A ring is wanted to hold down the piston seal in each channel of a pipette, under a rib of the housing. Heights are from the top of the seal once squeezed.

- The seal's top is a rubber ring 4.9 to 5.9 mm across. Before closing it stands at 0.4, and squeezed to 0 it pushes back with an estimated 14 N.
- The seal lies in a plastic nose, bored 6.05 mm, with its rim at 1.8. The clamping force must reach the rubber, not this rim.
- The rib's flat face is at 3.0, with a 3.9 mm hole for the piston.
- The rib's two halves close at right angles to the piston, and this alone must push the ring down.
- A 3.2 mm piston slides through without touching.
- 160,000 a year, at 9 mm pitch.
- It is steamed at 121 °C for 20 minutes.

The ribs arrive sideways while the ring still stands 0.4 mm too high. I give the ring a 7.4 mm flange with a bevel that falls 0.7 mm to the edge. The bevel's foot then starts at 2.7, which is 0.3 mm below the rib's face, so the ribs ride up it and press the ring down. A fall of 0.45 mm would leave only 0.05 mm, and the height of the moulded rubber alone can vary by 0.1 mm: on some rings the ribs would butt against the flange's upright edge and not close. The 0.7 mm fall leaves the flange's edge 0.3 mm thick.

Below the flange, a 5.94 mm spigot fits the nose's bore with about 0.05 mm a side, which leaves the rubber little gap to creep into. Its flat end covers the whole top of the seal. At 2 mm long, the spigot holds the flange 0.2 mm off the rim, so the force goes into the rubber.

The total height is 3 mm. The 3.4 mm bore clears the piston by 0.1 mm a side.

PP stands the steam, and 14 N on the 15.8 mm² that meets the rib is 0.9 MPa. Creep over repeated steaming is to be tested. The ring is injection moulded, parted under the flange.

The part in build123d (millimetres):

```python
"""Seal ring."""

from build123d import *

PISTON_D = 3.2
CONE_L = 34
GLAND_D = 7.6
SEAL_X = 30.6
SEAL_BORE = 6
SEAL_ROOM = 1.6
RING_TOP_X = CONE_L + 1.2


def outline(points, plane=Plane.XY):
    clockwise = sum((b[0] - a[0]) * (b[1] + a[1]) for a, b in zip(points, [*points[1:], points[0]])) > 0
    with BuildSketch(plane) as sketch:
        Polygon(*(points[::-1] if clockwise else points), align=None)
    return sketch.sketch


def turned(points, mode=Mode.ADD):
    """Revolves (radius, z) about z."""
    return revolve(outline(points, Plane.XZ), Axis.Z, mode=mode)


with BuildPart() as ring:
    bore, spigot, rim, top = PISTON_D / 2 + 0.1, SEAL_BORE / 2 - 0.03, GLAND_D / 2 - 0.1, RING_TOP_X - SEAL_X - SEAL_ROOM
    turned([(bore, 0), (spigot, 0), (spigot, top - 1), (rim, top - 1), (rim, top - 0.7), (spigot, top), (bore, top)])

result = ring.part
```
